- Gives a profile rail a straight, flat seat on a welded sheet-steel beam. The rail guides the clamp of a cage-towing robot.
- Datum: the rail's middle, on the beam's top face (4 mm sheet, 63 mm wide).
- Rail: 15 mm wide, 220 long, its base 7 mm above the beam. Four M4 × 16 screws at 60 mm pitch; their heads bear 9.7 mm above the rail's base. Under each screw the beam has a hole of 6.6 mm.
- The two blocks on the rail run 4.3 mm above its base, and are 34 mm wide.
- An actuator's fork is welded to the beam from 118 mm ahead of the datum, and stands 81 mm high.
- Clamping with 1,500 N tilts the slider and lifts one block with up to 1.6 kN.
- One per robot, 60 a year.

A bent and welded beam isn't flat enough for a profile rail, and its 4 mm web gives M4 little thread. A bar of 10 mm S235 solves both: it is laser-cut, welded on, and only then milled and tapped in one set-up.

The groove is 3 mm deep and 15.05 mm wide, so its shoulders hold the 15 mm rail straight. They stand 1.3 mm below the passing blocks. With 7 mm left under the groove, the screws reach 16 − 9.7 = 6.3 mm into thread. The tap runs out into the beam's holes, so the thread is full to the bottom.

The bar is 200 mm long, 10 mm less than the rail at each end. That leaves 18 mm to the actuator's fork, so the cutter can run out of the groove without meeting it. Its chuck needs care: the fork's top is 81 − 7 = 74 mm above the groove's floor. Either the chuck is at most 30 mm across, or the cutter stands out of it by more than 75 mm. A width of 21 mm leaves a shoulder of 3 mm each side.

The part in build123d (millimetres):

```python
"""Rail bed."""

from build123d import *

PLATE = 10
RAIL_PITCH = 60
CLAMP_RAIL_L = 220
BED_L, BED_W, BED_GROOVE, BED_SEAT_W = 200, 21, 3, 15.05  # the rail lies between two milled shoulders, which end short of the actuator's fork
UP = (Align.CENTER, Align.CENTER, Align.MIN)
CUT = Mode.SUBTRACT


def rail_holes(length):
    count = int(length // RAIL_PITCH) + 1
    return [(k - (count - 1) / 2) * RAIL_PITCH for k in range(count)]


def rod(d, z0, z1, at=(0, 0), mode=Mode.ADD):
    """A cylinder along z in the open part."""
    with Locations((*at, min(z0, z1))):
        Cylinder(d / 2, abs(z1 - z0), align=UP, mode=mode)


def brick(x0, x1, y0, y1, z0, z1, mode=Mode.ADD):
    with Locations(((x0 + x1) / 2, (y0 + y1) / 2, (z0 + z1) / 2)):
        Box(abs(x1 - x0), abs(y1 - y0), abs(z1 - z0), mode=mode)


with BuildPart() as bed:
    Box(BED_L, BED_W, PLATE, align=UP)
    brick(-BED_L, BED_L, -BED_SEAT_W / 2, BED_SEAT_W / 2, PLATE - BED_GROOVE, PLATE, CUT)
    for x in rail_holes(CLAMP_RAIL_L):
        rod(4, 0, PLATE, (x, 0), CUT)

result = bed.part
```
